Two of these, one on each side of a 12.7 mm mast, carry a narrow saddle under a child. Measure from the mast's lower front corner.

- Mast: M6 through bolts 26 mm behind its front edge, 12 and 50 mm up.
- A pelvis plate lies against the front edge, with one M5 screw per lug at each of those heights.
- The saddle plate rests 90 mm below the datum, with M4 screws from above at 55 and 127 mm ahead.
- A seat can swing up underneath; its top is then 106 mm below the datum.
- Fixed plates start 37 mm behind the front edge; from 66 mm up they reach forward to that edge.
- Load: 500 N down on a line 183 mm ahead, shared by the two lugs.
- The saddle must leave room for the child's thighs.
- Annual need: 60.

The saddle sits well ahead of the mast with a seat close below it, so the lug becomes a hook with a slim horn. Between saddle and seat there are 16 mm. I make the horn 14.5 mm high at its heel, which leaves 1.5 mm over the seat there without load, and taper it to 12.5 mm at 135 mm ahead.

Laser-cut 12.7 mm 6061 plate gives that shape without joints, and its edges are thick enough for the M5 and M4 threads. Each lug takes 250 N. At the start of the root radius the lever is 182 mm, so 45.5 N m on a 12.7 x 14.3 mm section gives 105 MPa, against a yield of about 275 MPa. The inner corner has a 12 mm radius because the stress peaks there.

Under that load a horn 14.5 mm high all along would sink 1.4 mm at 135 mm ahead, and the stem's bending adds 0.6 mm. That makes 2.0 mm, so it would come down on the raised seat: it would lack 0.5 mm. The horn's underside therefore rises in a straight line from the heel, and is 2 mm higher at 135 mm ahead. The slimmer horn sinks 1.6 mm there, or 2.2 mm with the stem, so 1.5 + 2 - 2.2 = 1.3 mm stays free under load at the tightest place. The front M4 hole still ends 1.7 mm above the underside.

The stem behind is 24 mm wide and sees about 42 MPa. It ends 2 mm ahead of the fixed plates, and its top lies 4 mm under their forward part. The M5 threads are 14 mm deep and end short of the M6 bolt holes. Powder coating finishes it.

CAD program (CadQuery, mm):

```python
"""Pelvis lug. x runs to the rear and y up, so here LEFT points to the rear and REAR up. The mast's lower front corner is at (65, 988)."""

import cadquery as cq

T13 = 12.7
PITCH = {2: 0.4, 3: 0.5, 4: 0.7, 5: 0.8, 6: 1, 8: 1.25, 10: 1.5, 12: 1.75, 16: 1.5}
CLEAR = {2: 2.4, 3: 3.4, 4: 4.5, 5: 5.5, 6: 6.6, 8: 9, 12: 13}
PELVIS_Y = 65
PELVIS_SCREW_Z = (1000, 1038)
LUG_Y, LUG_Z, LUG_BOLT_Y = 100, (988, 1050), 91
HORN_Z, HORN_TIP, HORN_ROOT, HORN_R, HORN_RISE = (883.5, 898), -96, 76, 12, 2  # the underside rises so much toward the tip, to stay off the raised seat under load
LUG_OUTLINE = [(PELVIS_Y, LUG_Z[1]), (PELVIS_Y, LUG_Z[0]), (HORN_ROOT, 970), (HORN_ROOT, HORN_Z[1]), (HORN_TIP, HORN_Z[1]), (HORN_TIP, 890), (-70, HORN_Z[0] + HORN_RISE), (80, HORN_Z[0]), (LUG_Y, 905), (LUG_Y, LUG_Z[1])]
SADDLE_SCREW_Y = (-62, 10)
UP = cq.Vector(0, 0, 1)
REAR = cq.Vector(0, 1, 0)
LEFT = cq.Vector(1, 0, 0)
LUG_BOLTS = [(LUG_BOLT_Y, z) for z in PELVIS_SCREW_Z]


def tapped_hole(d, depth, point, out):
    """The tool for a tapped hole in the face that looks along out. depth is the thread's."""
    r, core = d / 2, (d - PITCH[d]) / 2
    floor = depth + 2 * PITCH[d]
    profile = [(0, 0), (r, 0), (r, -depth), (core, -depth), (core, -floor), (0, -floor - 0.6 * core)]
    plane = cq.Plane(origin=point, xDir=UP, normal=UP.cross(out))
    return cq.Workplane(plane).polyline(profile).close().revolve(360, (0, 0), (0, 1))


horn_corner = cq.selectors.NearestToPointSelector((HORN_ROOT, HORN_Z[1], T13 / 2))
other_corners = cq.selectors.StringSyntaxSelector("|Z") - horn_corner

lug = (
    cq.Workplane("XY")
    .polyline(LUG_OUTLINE)
    .close()
    .extrude(T13)
    .edges(other_corners)
    .fillet(3)
    .edges(horn_corner)
    .fillet(HORN_R)
)

# ISO 273 clearance holes
lug = lug.faces(">Z").workplane(origin=(0, 0, T13)).pushPoints(LUG_BOLTS).hole(CLEAR[6])

for z in PELVIS_SCREW_Z:
    lug = lug.cut(tapped_hole(5, 14, (PELVIS_Y, z, T13 / 2), -LEFT))
for y in SADDLE_SCREW_Y:
    lug = lug.cut(tapped_hole(4, 8.5, (y, HORN_Z[1], T13 / 2), REAR))

result = lug
```
